Across the top of a robot's side bay runs a 284 mm gap between two mild-steel walls, which must be bridged so that two foam seals have something to press on. Measured from the walls' top edge and the plane of the bay's mouth, the deck's seal is a 10 mm strip that lies on top, 2.5 to 12.5 mm inside the mouth, and pushes down with 0.5 N per mm of length; the door's seal presses flat against the mouth plane, from the top edge to 9 mm below it. The bridge may sag by 0.5 mm at most, may reach 25 mm inwards and 20 mm down, and is needed 400 times a year. On each wall's inner face the head of an M4 screw, 7 mm across and 4 mm high, must stay free; its middle is 22.5 mm inside the mouth and 20 mm down.

Sag decides the section. The deck's seal puts 142 N on the 284 mm span. A flat strip 16 × 2 mm would sag by almost 20 mm. Folding down a 14 mm leg raises its second moment of area from 11 to about 970 mm⁴, and the sag falls below 0.4 mm, even if the angle twists aside a little.

The top flange is 16 mm wide, enough for the whole 10 mm strip. Its outer edge lies in the mouth plane, where the door's seal presses on it. The leg hangs from the inner edge, clear of that seal.

The angle is laser-cut and folded from 2 mm S235, which welds to the walls. At 283.8 mm long it slips between them with 0.1 mm at each end. It has no holes.

The part in build123d (millimetres):

```python
"""Lintel."""

from functools import cache
from build123d import *

LINTEL = (16, 14)
TUB_T = 2
TUB_X = 144
WELD_GAP = 0.1


def to_left(line):
    """For each point of a line in the plane, the step to the line that runs 1 mm to its left; and the same for each stretch."""
    lefts = [Vector(a[1] - b[1], b[0] - a[0]).normalized() for a, b in zip(line, line[1:])]
    return [lefts[0], *((a + b) / (1 + a.dot(b)) for a, b in zip(lefts, lefts[1:])), lefts[-1]], lefts


def folded(line, thickness, radius, skip=0):
    """The section of a bent sheet whose metal lies to the left of the line, from skip away; radius: inside, one or one a bend."""
    points, (mitres, lefts) = [Vector(p) for p in line], to_left(line)
    near, far = ([p + m * offset for p, m in zip(points, mitres)] for offset in (skip, skip + thickness))
    radii = radius if isinstance(radius, list) else [radius] * (len(line) - 2)
    with BuildSketch() as sheet:
        Polygon(*near, *far[::-1], align=None)
        for k, r in enumerate(radii, 1):
            inner, outer = (far, near) if lefts[k - 1].cross(lefts[k]).Z > 0 else (near, far)
            fillet(sheet.vertices().sort_by_distance(inner[k])[0], r)
            fillet(sheet.vertices().sort_by_distance(outer[k])[0], r + thickness)
    return sheet.sketch


@cache
def make_lintel():
    """Spans the bay's mouth and seats the deck's and the door's seals.

    z = 0 is the walls' top edge; y points out of the bay from the leg's inner face, and the mouth's plane is y = 16.
    """
    with BuildPart() as lintel:
        extrude(Plane.YZ * folded([(LINTEL[0], 0), (0, 0), (0, -LINTEL[1])], TUB_T, TUB_T), TUB_X - TUB_T - WELD_GAP, both=True)
    return lintel.part


result = make_lintel()
```
